Please design the control door of a breaker cabinet, 420 wide, in a row with others. x is from the cabinet's left, y back from the door's face, z up. The frame's face is at y 20 and its top at z 1780. Tabs below reach z 1283 and their bolts must stay accessible. Two hinges, 28 high, pivot at x 8, y −1, z 1357 and 1714, with M5 threads at x 21; the door swings 105°. A cam lock needs an 18 square hole at x 374, z 1528.

It carries a relay (cut-out 150 × 215, front 175 × 239, 2.5 kg), an ammeter (68 square), a humidity controller (45 square), two trip links (9 × 28), and seven 22.5 mm devices: three lamps, a control for each, and a rotary switch. Keep the top 32 free for a header strip. Indoor use, 900 a year.

A door full of cut-outs has to stay flat and swing clear of its frame. It is a pan of 1.5 mm DC01, 412 × 494, laser-cut, folded back on four sides and powder coated. It leaves 4 to each side of the cabinet, and ends at z 1286, just above the tabs.

Three edges are 20 deep, the hinge edge only 19. That edge swings 20.4 from the pivot, and the frame is 21 away. At 20 deep it would swing 21.4 and jam. Notches of 10 × 29 let the hinges through.

The relay is the heavy item, so it goes on the hinge side, 142 from the pivot: 25 N × 0.142 m = 3.5 Nm on the hinges. Its front ends 13.5 below the header strip. Ammeter and humidity controller stand one above the other beside it.

Each lamp sits 60 above its own control, in columns 60 apart, so it is plain which belongs to which. The trip links share the lamps' row and the rotary switch the controls' row.

The part in OpenSCAD (millimetres):

```openscad
// Breaker door.

$fn = 96;

WIDTH = 420;
HEIGHT = 1780;
SKIN = 1.5;
PAN = 20;
GAP = 4;  // from a panel's side to its door
DOOR_Z = [1286, HEIGHT];
PIVOT_X = 8;
HINGE_HIGH = 28;
LEAF_SCREW = 13;
HINGES_Z = [1357, 1714];
LOCK_AT = [374, 1528];
RELAY_AT = [150, 1615];
RELAY_CUT = [150, 215];
METER_AT = [314, 1678];
CONTROLLER_AT = [314, 1588];
METER_CUT = [68, 68];
CONTROLLER_CUT = [45, 45];
LINK_CUT = [9, 28];
LAMP_Z = 1430;
BUTTON_Z = 1370;
DEVICE_HOLE = 22.5;
LINKS_X = [92, 152];
LAMPS_X = [212, 272, 332];
CAM_SWITCH_X = 130;
eps = 0.01;

module window(size, centres) {
    for (c = centres) translate(c) square(size, center = true);
}

module rounds(d, centres) {
    for (c = centres) translate(c) circle(d = d);
}

module rounded(size, radius) {
    offset(r = radius) offset(delta = -radius) square(size);
}

// The section of a sheet with both edges folded back; the inside radius is one thickness.
module strip(width, left, right) {
    difference() {
        rounded([width, 2 * PAN], 2 * SKIN);
        translate([SKIN, SKIN]) rounded([width - 2 * SKIN, 2 * PAN], SKIN);
        translate([-eps, left]) square([width / 2 + eps, 2 * PAN]);
        translate([width / 2, right]) square([width / 2 + eps, 2 * PAN]);
    }
}

// A front sheet with its four edges folded back.
module pan(sides, ends, hinge_side = PAN) {
    wide = sides[1] - sides[0];
    high = ends[1] - ends[0];
    translate([sides[0], 0, ends[0] + 2 * SKIN])
        linear_extrude(high - 4 * SKIN) strip(wide, hinge_side, PAN);
    translate([sides[0] + 2 * SKIN, 0, ends[1]])
        rotate([0, 90, 0])
            linear_extrude(wide - 4 * SKIN) strip(high, PAN, PAN);
}

// Cuts an x, z sketch from the front back to a depth.
module pierce(depth = SKIN) {
    translate([0, depth + eps, 0])
        rotate([90, 0, 0])
            linear_extrude(depth + 2 * eps) children();
}

difference() {
    pan([GAP, WIDTH - GAP], DOOR_Z, hinge_side = PAN - 1);

    // hinges
    pierce(PAN) window([12, HINGE_HIGH + 1], [for (z = HINGES_Z) [PIVOT_X, z]]);
    pierce() rounds(5.5, [for (z = HINGES_Z) [PIVOT_X + LEAF_SCREW, z]]);

    // devices
    pierce() {
        window(METER_CUT, [METER_AT]);
        window(CONTROLLER_CUT, [CONTROLLER_AT]);
        window([18, 18], [LOCK_AT]);
        rounds(DEVICE_HOLE, [[CAM_SWITCH_X, BUTTON_Z]]);
        rounds(DEVICE_HOLE, [for (x = LAMPS_X, z = [LAMP_Z, BUTTON_Z]) [x, z]]);
        window(RELAY_CUT, [RELAY_AT]);
        window(LINK_CUT, [for (x = LINKS_X) [x, LAMP_Z]]);
    }
}
```
